- Motor pinion for the joints of a robot arm. One piece must serve three joints; the figures are for the hardest.
- Wheel: 77 teeth, module 1, 20°, hardened steel, on an axis 47 mm away. Its teeth lie 7 to 13 mm above the motor's mounting face.
- Motor shaft: 8 mm with a flat 1 mm deep, which runs from 6 mm above the face to the shaft's end at 15 mm.
- Free height: 4 to 16 mm above the face.
- Torque at the wheel: 17 N m held or driven, 30 N m at peak, both ways. The motor turns at 10 to 30 rpm.
- Greased, behind a cover.
- 150 a year.

A centre distance of 47 mm at module 1 leaves 94 teeth in all, so the pinion has 17. That is about the fewest that a 20° tooth allows without undercut.

The teeth carry 17 / 0.0385 = 442 N. On 6 mm of shared width this gives a flank stress of some 960 MPa, too much for soft steel. So the pinion is 42CrMo4, hobbed and then hardened to 54 HRC. It meets each wheel tooth's load 4.5 times as often as the wheel does, so it must not be the softer of the two.

It is 8 mm wide, from 6 to 14 mm, and overlaps the wheel by 1 mm at each end; small errors in height then cost no contact. The D-shaped bore takes the torque on the shaft's flat. It is 0.08 mm larger than the shaft, for the retaining compound that keeps the pinion on. Between bore and tooth roots 3.2 mm of steel remain.

The part in CadQuery (millimetres):

```python
"""Joint pinion."""

import math
import cadquery as cq

MODULE = 1
PINION_TEETH = 17
PINION_Z = (6, 14)
MOTOR_SHAFT, FLAT = 8, 1  # FLAT: the depth of a motor shaft's flat


def polar(r, degrees):
    return r * math.cos(math.radians(degrees)), r * math.sin(math.radians(degrees))


def tooth_flank(module, teeth, shift=0, backlash=0.1):
    """Points (radius, half angle of the tooth) of a 20 degree involute, from root to tip."""
    pitch, pressure = module * teeth / 2, math.radians(20)
    base, root, tip = pitch * math.cos(pressure), pitch + module * (shift - 1.25), pitch + module * (shift + 1)
    involute = lambda r: math.sqrt(max(r * r / base**2 - 1, 0)) - math.acos(min(base / r, 1))
    half = (module * (math.pi / 2 + 2 * shift * math.tan(pressure)) - backlash) / (2 * pitch) + involute(pitch)
    low = max(root, base)
    return [(r, math.degrees(half - involute(r))) for r in ([root] if root < base else []) + [low + (tip - low) * k / 2 for k in range(3)]]


def gear(module, teeth, z0, z1, shift=0, backlash=0.1):
    """A spur gear between two heights, with a tooth on +X."""
    flank = tooth_flank(module, teeth, shift, backlash)
    root, half = flank[0]
    outline = cq.Workplane("XY", origin=(0, 0, z0)).moveTo(*polar(root, -half))
    for k in range(teeth):
        up, down = ([polar(r, 360 * k / teeth + way * a) for r, a in flank] for way in (-1, 1))
        if k > 0:
            outline = outline.lineTo(*up[0])
        if len(up) > 3:
            outline = outline.lineTo(*up[1])
        outline = outline.threePointArc(*up[-2:]).lineTo(*down[-1]).threePointArc(down[-2], down[-3])
        if len(down) > 3:
            outline = outline.lineTo(*down[0])
    return outline.close().extrude(z1 - z0)


def d_bore(shaft, play, z0, z1):
    """The bore for a motor's shaft with its flat."""
    r = (shaft + play) / 2
    x = r - FLAT
    y = math.sqrt(r**2 - x**2)
    return (
        cq.Workplane("XY", origin=(0, 0, z0))
        .moveTo(x, y)
        .threePointArc((-r, 0), (x, -y))
        .close()
        .extrude(z1 - z0)
    )


HARDENED_PLAY = 0.08  # for the retaining compound

pinion = gear(MODULE, PINION_TEETH, *PINION_Z).cut(d_bore(MOTOR_SHAFT, HARDENED_PLAY, *PINION_Z))

result = pinion
```
